Between a quadcopter's battery and the plate below it, something has to stop the pack from sliding and keep it off the screw heads. Datum is the plate's top, midway between two screw heads at y = ±9.5; x runs aft. The heads are 5.7 mm across and 1.65 high. The pack reaches from x = -7 to 65 and is 35 mm wide, with edges rounded to 3 mm. More heads of the same size stand at x = 67, partly under its rear end. Three windows in the plate, each 18 mm across it and 8 mm along it, lie under the pack at x = 14, 30 and 46. Straps pass down both flanks of the pack and draw it on to the plate. A hard landing presses it down with 92 N. Fifty are used a year.

The pack is soft-sided, so a screw head must never press into it. I use self-adhesive closed-cell EPDM foam, 4 mm thick: over heads of 1.65 mm it can squash by 2.35 mm before the pack touches one.

The pad is 68 by 30 mm, close to the flat of the pack's underside, which is 66 by 29 mm inside its rounded edges. Its area is nearly 2,000 mm², of which the plate backs about 1,570 mm² beside its windows, so the landing's 92 N comes to about 59 kPa. It also stops short of the straps on both sides and of the rear screw heads.

Thickness alone does not keep the heads out of the pack: at 59 kPa a soft open-cell foam squashes by more than 2.35 mm. So I order the EPDM in a grade that takes at least 80 kPa to squash by half. That bears 125 N with 0.35 mm still left over the heads, enough for the landing and some pull from the straps.

Two holes of 6.5 mm clear the heads beneath the pack and let a driver reach them without peeling the pad off. The outline is flat with 4 mm corners, so it is laser-cut from sheet with no tool to pay for.

CAD program (build123d, mm):

```python
"""Battery pad. The origin is on the plate's top, 26 mm aft of the brief's datum; x runs aft and z up."""

from build123d import *

def pair(x, y):
    return [(x, -y), (x, y)]


ACCESS_D = 6.5
PLATE_CORNER = 4
STANDOFF_X, STANDOFF_Y = 41, 14
STANDOFFS = [*pair(-STANDOFF_X, STANDOFF_Y), *pair(STANDOFF_X, STANDOFF_Y), *pair(-26, 9.5)]  # the inner pair
CUSHION_X, CUSHION_W, CUSHION_T = (-32, 36), 30, 4  # closed-cell EPDM foam that takes at least 80 kPa to squash by half

with BuildPart() as pad:
    with BuildSketch():
        with Locations((sum(CUSHION_X) / 2, 0)):
            RectangleRounded(CUSHION_X[1] - CUSHION_X[0], CUSHION_W, PLATE_CORNER)
        with Locations(*STANDOFFS[4:]):
            Circle(ACCESS_D / 2, mode=Mode.SUBTRACT)
    extrude(amount=CUSHION_T)

result = pad.part
```
